A technician needs a way into the back of a robot's curved housing, and its electronics need cooling air through the same place.
- Datum: the middle of the opening, which is 280 mm wide and 380 mm high with 25 mm corners.
- The cover continues the painted skin, which is 3 mm thick. In plan the skin is nearly half an ellipse: 291 half width and 283 deep at 130 mm below the datum, 273 and 262 at 150 mm above.
- M4 threads wait behind the skin, 178 mm above and below the datum, about 88 mm (above) and 96 mm (below) to each side.
- Air: 36 m³/h must enter in the lower half; fingers must stay out.
- Screw heads may not stand proud.
- 300 a year, with little money for tools.

The cover has to match a doubly curved skin, and at 300 a year a large mould doesn't pay. It is formed from ABS sheet over a raised tool, then trimmed, milled and painted like the skin around it, with a 3 mm wall.

It is 278.4 × 378.4 mm, which leaves an even gap of 0.8 mm for paint and for errors of forming. The corners are smaller by the same amount, so the gap stays even round them.

Four countersunk holes take M4 screws. The countersinks are 9 mm wide and 2.25 mm deep, leaving 0.75 mm of wall below them, so the screws are only to be tightened lightly.

Twelve level slots, 84 × 4 mm, stand in two columns in the lower half. Together they open 40 cm², so 36 m³/h enters at 2.5 m/s. A width of 4 mm keeps fingers out, and the 5 mm bars between them hold the panel together.

The model, in FreeCAD:

```python
"""Hatch, where it sits on the robot: z is the height above the floor and y points to the back. The opening's middle is at x = 0, z = 590."""

import math
import FreeCAD as App
import Part
from FreeCAD import Vector

WALL = 3  # formed shells
DRAFT = 3  # of the shells' sides at the seam
SEAM_Y = 10  # front and rear shell meet here
SLOT_Z = (178, 201)  # lidar slot between skirt and shells
SHELL_TOP = 1372
BODY_ROWS = [  # height, half width, depth ahead of the seam, fullness of the front; depth behind the seam
    (190, 297, 302, 2.08, 287), (265, 300, 303, 2.2, 290), (340, 298, 295, 2.5, 288), (460, 291, 312, 2.85, 283),
    (580, 283, 324, 2.97, 275), (740, 273, 320, 3.05, 262), (900, 263, 296, 3.1, 244), (1050, 256, 258, 3.1, 221),
    (1150, 248, 220, 3, 200), (1230, 235, 185, 2.9, 177), (1290, 210, 150, 2.8, 149), (1335, 177, 115, 2.7, 119),
    (1385, 114, 70, 2.6, 68)]
M4_SINK = 9
HATCH = (280, 380, 25)  # opening: width, height, corner
HATCH_Z = 590
HATCH_GAP = 0.8
HATCH_SCREWS = (20, 178)  # degrees from the back, and height from its middle
SLOT_W = 4  # vents
SLOT_PITCH = 9
INLETS = [(x, 485 + k * SLOT_PITCH, 84) for x in (-50, 50) for k in range(6)]  # middle and length
CLEAR = {3: 3.4, 4: 4.5, 5: 5.5, 6: 6.6, 8: 9}  # ISO 273, medium
SIDES = (-1, 1)
CORNERS = [(x, y) for x in SIDES for y in SIDES]


def row_at(z):
    """Half width, front depth, fullness and rear depth at a height, on smooth curves through the rows."""
    spans = [b[0] - a[0] for a, b in zip(BODY_ROWS, BODY_ROWS[1:])]
    rates = [[(v - u) / h for u, v in zip(a, b)] for a, b, h in zip(BODY_ROWS, BODY_ROWS[1:], spans)]
    slopes = [rates[0], *([(p * k + q * h) / (h + k) for p, q in zip(a, b)] for a, b, h, k in zip(rates, rates[1:], spans, spans[1:]))]
    slopes.append([2 * p - q for p, q in zip(rates[-1], slopes[-1])])
    k = min(max(sum(row[0] <= z for row in BODY_ROWS) - 1, 0), len(spans) - 1)
    h, t = spans[k], (z - BODY_ROWS[k][0]) / spans[k]
    return [(1 + 2 * t) * (1 - t) ** 2 * a + t * (1 - t) ** 2 * h * p + t * t * (3 - 2 * t) * b + t * t * (t - 1) * h * q
            for a, b, p, q in zip(BODY_ROWS[k], BODY_ROWS[k + 1], slopes[k], slopes[k + 1])][1:]


def skin_point(z, turn, side):
    """A point of the front (side -1) or rear (1) shell; turn runs from -90 at one seam to 90 at the other."""
    half, front, full, back = row_at(z)
    depth, n = (front, full) if side < 0 else (back, 2)
    s, c = math.sin(math.radians(turn)), math.cos(math.radians(turn))
    r = (abs(s) ** n + abs(c) ** n) ** (-1 / n)
    return Vector((half - depth * r * c * math.tan(math.radians(DRAFT))) * r * s, SEAM_Y + side * depth * r * c, z)


def skin_plane(z, turn, side=1):
    """The placement that touches a shell there, with its z outward."""
    across = skin_point(z, turn + 0.1, side) - skin_point(z, turn - 0.1, side)
    upward = skin_point(z + 0.1, turn, side) - skin_point(z - 0.1, turn, side)
    return App.Placement(skin_point(z, turn, side),
                         App.Rotation(across * -side, upward, across.cross(upward) * -side, "ZXY"))


def half_body(side, inset=0):
    """The solid inside one shell's outer face, or inset from it. It runs a little past the seam and both ends."""
    low, high, sections = SLOT_Z[1] - 6, SHELL_TOP + 8, []
    for step in range(0, 181, 5):
        z = low + (high - low) * (1 - math.cos(math.radians(step))) / 2  # closer together toward both ends
        points = []
        for turn in range(-96, 97, 8):
            at = skin_plane(z, turn, side)
            out = at.Rotation.multVec(Vector(0, 0, 1))
            points.append(at.Base - Vector(out.x, out.y, 0) * (inset / (1 - out.z ** 2)))
        curve = Part.BSplineCurve()
        curve.interpolate(Points=points, Parameters=[float(k) for k in range(len(points))])
        sections.append(Part.Wire([curve.toShape(), Part.LineSegment(points[-1], points[0]).toShape()]))
    return Part.makeLoft(sections, True, False, False, 8)


def inlet(x, z, length):
    """A vent's slot, from behind the robot forward."""
    r, a, y = SLOT_W / 2, (length - SLOT_W) / 2, 320
    wire = Part.Wire([
        Part.LineSegment(Vector(x - a, y, z + r), Vector(x + a, y, z + r)).toShape(),
        Part.Arc(Vector(x + a, y, z + r), Vector(x + a + r, y, z), Vector(x + a, y, z - r)).toShape(),
        Part.LineSegment(Vector(x + a, y, z - r), Vector(x - a, y, z - r)).toShape(),
        Part.Arc(Vector(x - a, y, z - r), Vector(x - a - r, y, z), Vector(x - a, y, z + r)).toShape()])
    return Part.Face(wire).extrude(Vector(0, -200, 0))


def hatch_screws():
    return [skin_plane(HATCH_Z + up * HATCH_SCREWS[1], s * HATCH_SCREWS[0]) for up, s in CORNERS]


def screw_hole():
    """An M4 countersunk hole down from z = 0, open above."""
    down = Vector(0, 0, -1)
    hole = Part.makeCylinder(CLEAR[4] / 2, 8, Vector(0, 0, 0), down)
    sink = Part.makeCone(M4_SINK / 2, 0, M4_SINK / 2, Vector(0, 0, 0), down)
    head = Part.makeCylinder(M4_SINK / 2, 8)
    return hole.multiFuse([sink, head])


width, height = HATCH[0] - 2 * HATCH_GAP, HATCH[1] - 2 * HATCH_GAP
outline = Part.makeBox(width, 200, height, Vector(-width / 2, 120, HATCH_Z - height / 2))
outline = outline.makeFillet(HATCH[2] - HATCH_GAP, [e for e in outline.Edges if e.BoundBox.YLength > 199])
outline = outline.cut([inlet(x, z, length) for x, z, length in INLETS])

hatch = half_body(1).cut(half_body(1, WALL))
hatch = hatch.common(outline)
screw = screw_hole()
hatch = hatch.cut([screw.transformed(at.toMatrix()) for at in hatch_screws()])

result = hatch
Part.show(result)
```
